Two of these stand upright in the nose of an FPV quadcopter, one on each side of its camera. The pilot sets the camera's tilt between them. Datum: tilt axis, y toward the tail, z up; mm.

- The camera looks toward -y and weighs 6 g. It has M2 holes on the axis and 6 below it.
- Tilt: level to 35 degrees up, with a stop at each end, held by the screws' clamp.
- A plate below has its top face at z = -18 and is 3 thick. A plate above has its underside at z = 18 and is 2.5 thick. Posts hold them 36 apart.
- Each plate has a slot 5.45 long in y and 2.55 wide, centred at y = 12.5. The part must stand in both without play or further fixings.
- 20,000 are needed a year.

The slots fix the thickness: 2.5 mm sheet slips into 2.55 mm. Laminate as sold varies by about 0.2 mm either way, and the thicker sheets would not go in, so it must be ordered sanded to 2.4 to 2.5 mm. The tabs are 5.5 mm long, so they press into 5.45 mm, and chamfered corners start them. The shoulders are 36.1 mm apart, 0.1 mm more than the posts, so the plates clamp the cheek when they are screwed down.

The camera weighs little, so phenolic laminate is strong enough, and routing makes the whole outline in one setting. Circles of 0.8 mm radius at the tabs' roots let the cutter clear the corners, and the shoulders then seat fully.

The pivot hole is 2.2 mm. The second screw runs in an arc slot of 6 mm radius, forward from below the pivot. The slot's centre line covers 33 degrees, and the screw's 0.1 mm play adds about 1 degree at each end, which makes 35. A 20 x 7 mm window behind the camera takes out weight.

The model, in build123d:

```python
"""Cheek. Lying flat: x and y run as the brief's y and z, and the tilt axis is at x = -93, y = 26."""

from build123d import *

ARM_T = 8
LOWER_T, UPPER_T = 3, 4  # the plate below, and a deck behind the nose that counts in the posts' length
FOOT_T = ARM_T
TOP_T = 2.5
CHEEK_T = 2.5
SHORT_POST = 24
LONG_POST = ARM_T + UPPER_T + SHORT_POST
Z_ARM = FOOT_T
Z_DECK = Z_ARM + ARM_T
Z_LOWER = Z_ARM - LOWER_T
Z_BAY = Z_DECK + UPPER_T
Z_TOP = Z_BAY + SHORT_POST
Z_ROOF = Z_TOP + TOP_T
M2_HOLE = 2.2
LEAD_IN = 0.3
TAB_Y, TAB_L, TAB_RELIEF = -80.5, 5.5, 0.8
NIP = 0.05  # the cheeks stand this far past each end of their standoffs, so that the plates clamp them
CAMERA_Y = -93
CAMERA_Z = Z_ARM + LONG_POST / 2
CAMERA_TILT = 35
LOCK_R = 6


def outline(corners):
    """A face through corners (x, y, radius)."""
    with BuildSketch() as sketch:
        with BuildLine():
            FilletPolyline([c[:2] for c in corners], radius=[c[2] for c in corners], close=True)
        make_face()
    return sketch.sketch


rear, end_play, low, high = -72, 1, Z_ARM - NIP, Z_TOP + NIP
with BuildPart() as cheek:
    with BuildSketch() as tabs:
        with Locations((TAB_Y, (Z_LOWER + Z_ROOF) / 2)):
            Rectangle(TAB_L, Z_ROOF - Z_LOWER)
        chamfer(tabs.vertices(), LEAD_IN)
        add(outline([(rear, low, 1), (rear, high, 1), (-90, high, 2), (-103.5, CAMERA_Z + 4.5, 9), (-103.5, CAMERA_Z - 8.5, 9), (-98, low, 2)]))
        with Locations([(TAB_Y + k * (TAB_L / 2 + TAB_RELIEF), z) for k in (-1, 1) for z in (low, high)]):
            Circle(TAB_RELIEF, mode=Mode.SUBTRACT)  # lets the cutter clear the tabs' roots
        with Locations((TAB_Y, CAMERA_Z)):
            SlotOverall(20, 7, rotation=90, mode=Mode.SUBTRACT)
        with Locations((CAMERA_Y, CAMERA_Z)):
            Circle(M2_HOLE / 2, mode=Mode.SUBTRACT)
        with BuildLine(mode=Mode.PRIVATE) as swing:
            CenterArc((CAMERA_Y, CAMERA_Z), LOCK_R, 270 - CAMERA_TILT + end_play, CAMERA_TILT - 2 * end_play)
        SlotArc(swing.edge(), M2_HOLE, mode=Mode.SUBTRACT)  # its ends are the tilt's stops
    extrude(amount=CHEEK_T)

result = cheek.part
```
